Floor plate for the middle bay of a low cargo carrier's welded frame; 30 a year. Origin at the bay's centre, x across, y along, in mm.
- Side floors join at x ±410. Skirts stand at y ±1,372.
- Welded into it: four jack beds, |x| 260 to 420, |y| 665 to 870; two motor beds 170 × 150, R8, at (±292, 0). Beds may come 0.3 oversize.
- M16 hexagon heads at (±130, ±755), turned by socket from below.
- Charging pad 140 × 60 at (0, 1,275), showing underneath.
- Equipment screwed on from above: M6, 330 × 350 about (0, ±310), and at (202, −610), (228, −610); M5, 410 × 220 about (0, ±1,020); M4 pairs across, 170 apart at (±305, ±1,255) and (0, 1,275), 60 apart at ±(−45, 1,340), 64 apart at ±(45, 1,338).
- No nuts underneath. Water must drain.

The plate mostly holds equipment and ties the frame's lower edge, so its threads set the thickness. At 6.35 mm an M6 thread gets a full diameter of depth and needs no nut below. It is flat S355, laser-cut with all its openings in one pass.

The openings for the beds are 0.5 mm larger than the beds. Each bed is pushed into one corner, which places it, and the welds close the gap at the other edges. A jack bed's opening runs on into the side floor, and its corner is there, at |x| 420, |y| 665. An oversize bed still goes in.

The M16 heads get 38 mm holes, so that a socket fits round them. The charging pad's opening is 142 × 62 mm, 1 mm clear all round. Outside it stops 1 mm short of each end skirt. Fourteen drain holes of 16 mm are spread along the bay.

CAD program (CadQuery, mm):

```python
"""Centre floor."""

import cadquery as cq

T6 = 6.35
CORNERS = [(-1, -1), (1, -1), (1, 1), (-1, 1)]
SIDES = (-1, 1)
HALF_L = 1375
FLOOR_SEAM_X = 410
FLOOR_INSET = 4
BEAM_X = 420
DRAIN_D, DRAIN_X, DRAIN_Y = 16, 220, (535, 1200)
BED_Y = (-90, 115)
JACK_BED_X = 260
MOTOR_BED = (170, 150)
BED_PLAY = 0.5  # a bed is pushed into one corner of its opening in the floor; the welds close the gap at the other two edges
JACK_Y = 755
POST_X = 130
WORM_X = -48
POST_SCREW_ROOM = 38
SWITCH_AT = (215, -648)
ROLLER_X = 340
BOX_Y = 310
BUFFER_AT = (330, 350)
EAR = (18, 2)
HEAT_PLATE_Y = 1020
HEAT_PLATE_SCREWS = (410, 220)
END_DEVICE = (150, 70, 100)
END_DEVICE_AT = (305, 1255)
CHARGER, CHARGER_AT, CHARGER_PAD = (150, 70, 60), (0, 1275), (140, 60)
ANTENNA, ANTENNA_AT, RESCUE, RESCUE_AT = (40, 30, 230), (-45, 1340), (44, 40, 100), (45, 1338)  # on the M4 pairs 60 and 64 apart, at either end


def quartered(*points):
    """Each point and its images in the other three quadrants."""
    return list(dict.fromkeys((sx * x, sy * y) for x, y in points for sx, sy in CORNERS))


def grid(size, at=(0, 0)):
    """The corners of a rectangle of that size about a point."""
    return [(at[0] + x, at[1] + y) for x, y in quartered((size[0] / 2, size[1] / 2))]


SHAFT_LINE_X = ROLLER_X + WORM_X
SWITCH_FOOT_HOLES = [(s * 13, 38) for s in SIDES]


def ear_holes(size, at=(0, 0)):
    """The two screw holes of a cased device."""
    reach = size[0] / 2 + EAR[0] - 8
    return [(at[0] + s * reach, at[1]) for s in SIDES]


def windows(points, size, r):
    return cq.Workplane("XY").pushPoints(points).rect(*size).extrude(T6).edges("|Z").fillet(r)


def room_for_jack_beds():
    x0, x1 = JACK_BED_X - BED_PLAY, BEAM_X
    y0, y1 = JACK_Y + BED_Y[0], JACK_Y + BED_Y[1] + BED_PLAY
    centres = quartered(((x0 + x1) / 2, (y0 + y1) / 2))
    return cq.Workplane("XY").pushPoints(centres).rect(x1 - x0, y1 - y0).extrude(T6)


def make_centre_floor():
    motor_beds = [(s * (SHAFT_LINE_X - BED_PLAY / 2), BED_PLAY / 2) for s in SIDES]
    switch_screws = [(SWITCH_AT[0] + x, SWITCH_AT[1] + y) for x, y in SWITCH_FOOT_HOLES]
    buffer_screws = [p for s in SIDES for p in grid(BUFFER_AT, (0, s * BOX_Y))]
    heat_plate_screws = [p for s in SIDES for p in grid(HEAT_PLATE_SCREWS, (0, s * HEAT_PLATE_Y))]
    device_screws = [
        p
        for s in SIDES
        for size, (x, y) in ((ANTENNA, ANTENNA_AT), (RESCUE, RESCUE_AT))
        for p in ear_holes(size, (s * x, s * y))
    ]
    device_screws += [p for at in quartered(END_DEVICE_AT) for p in ear_holes(END_DEVICE, at)]
    device_screws += ear_holes(CHARGER, CHARGER_AT)
    drains = quartered((0, JACK_Y), *((DRAIN_X, y) for y in (JACK_Y, *DRAIN_Y)))

    return (
        cq.Workplane("XY")
        .rect(2 * FLOOR_SEAM_X, 2 * (HALF_L - FLOOR_INSET))
        .extrude(T6)
        .cut(room_for_jack_beds())
        .cut(windows(motor_beds, (MOTOR_BED[0] + BED_PLAY, MOTOR_BED[1] + BED_PLAY), 8))
        .cut(windows([CHARGER_AT], (CHARGER_PAD[0] + 2, CHARGER_PAD[1] + 2), 4))
        .faces(">Z")
        .workplane(origin=(0, 0, T6))
        .pushPoints(quartered((POST_X, JACK_Y)))
        .hole(POST_SCREW_ROOM)
        .pushPoints(switch_screws + buffer_screws)
        .hole(6)
        .pushPoints(heat_plate_screws)
        .hole(5)
        .pushPoints(device_screws)
        .hole(4)
        .pushPoints(drains)
        .hole(DRAIN_D)
    )


result = make_centre_floor()
```
